In a rackmount battery case, a guide on each side wall steers a sliding battery pack and keeps it from tipping when it is half out; 4,000 are needed a year, for left and right walls. Taking x from the wall's inner face, y from the case's rear and z from its underside (mm), the pack's side runs at x 12.7 below z 86.7, its lid has its edge at x 11.3 and its top at z 107.7, and the wall has 4 mm pegs, 0.6 high, at z 82, y 90, 225, 378 and 532, a 3 mm hole to keep open at y 562, z 98.5, and nuts reaching up to z 69.4. The guide must fit between y 77.2 and 607, and a press on the drawn pack's handle lifts the lid edge with about 25 N.

Steering and holding down happen at two heights, so a channel does both. It is laser cut from 1.5 mm DC01 steel, bent, spot welded to the wall and coated with the case.

The lower flange reaches 12.1 from the wall, leaving 0.6 beside the pack. Its underside at z 72.5 clears the nuts, and it runs below the lid's skirt. The upper flange lies 1.3 above the lid and reaches 19.5, so it covers 8.2 of the lid's edge. That is ample for 25 N.

The channel is 522 long. The lower flange tapers by 3 over its last 12, to catch a pack that enters off line. I repeat the taper and all the holes symmetrically about the middle, so the same piece turns end for end and fits the other wall. The holes are 4.3, for 4 mm pegs.

The part in FreeCAD (millimetres):

```python
"""Side guide. A channel, its web on x = 0, that fits either wall: the lower edge steers the pack, the upper flange holds it down.
Here y runs from the guide's middle, which lies 342 from the case's rear; z runs from the case's underside."""

import FreeCAD as App
import Part
from FreeCAD import Vector

T = 1.2
PACK_T = 1
BRACKET_T = 1.5
WIDTH = 433
INNER = WIDTH / 2 - T
WALL_HOLES = [(562, 98.5), (562, 120.5)]
PEGS_Y = (90, 225, 378, 532)
PEG_D = 4
GUIDE_Z = 82
BLOCK_W = 65
BLOCK_ROOM = 102.5
ROW_PLAY = 3
FILM_T = 0.5
TRAY_W = 3 * BLOCK_W + ROW_PLAY + 2 * PACK_T
TRAY_H = PACK_T + BLOCK_ROOM + FILM_T
LEAD_IN = 3
LEAD_IN_L = 12
BAYS_X = (102.6, -102.6)
PACK_Z = T + BRACKET_T
GUIDES_Y = (81, 603)
GUIDE_LOW = 72.5
GUIDE_REACH = 19.5
HOLD_Z = PACK_Z + TRAY_H + PACK_T + 1.3  # the underside of the flanges over each lid

t, half, middle = BRACKET_T, (GUIDES_Y[1] - GUIDES_Y[0]) / 2, sum(GUIDES_Y) / 2
reach, low, high = INNER - BAYS_X[0] - TRAY_W / 2 - 0.6, GUIDE_LOW, HOLD_Z + t


def prism(points, direction):
    return Part.Face(Part.makePolygon(points + points[:1])).extrude(direction)


def long_edges(shape, x):
    return [e for e in shape.Edges if e.Length > half and abs(e.CenterOfMass.x - x) < 1e-4]


guide = prism(
    [Vector(x, -half, z) for x, z in [
        (0, low), (reach, low), (reach, low + t), (t, low + t),
        (t, HOLD_Z), (GUIDE_REACH, HOLD_Z), (GUIDE_REACH, high), (0, high),
    ]],
    Vector(0, 2 * half, 0),
)
guide = guide.makeFillet(t, long_edges(guide, t))  # inside of the bends
guide = guide.makeFillet(2 * t, long_edges(guide, 0))  # outside of the bends

# lead-in for the pack
lead_in = prism(
    [
        Vector(reach, half - LEAD_IN_L, GUIDE_LOW),
        Vector(reach, half, GUIDE_LOW),
        Vector(reach - LEAD_IN, half, GUIDE_LOW),
    ],
    Vector(0, 0, t),
)
guide = guide.cut(lead_in).cut(lead_in.mirror(Vector(0, 0, 0), Vector(0, 1, 0)))

holes = [
    Part.makeCylinder((PEG_D + 0.3) / 2, t, Vector(0, end * (y - middle), z), Vector(1, 0, 0))
    for y, z in [WALL_HOLES[0], *[(y, GUIDE_Z) for y in PEGS_Y]]
    for end in (-1, 1)
]
guide = guide.cut(Part.makeCompound(holes))

result = guide
Part.show(result)
```
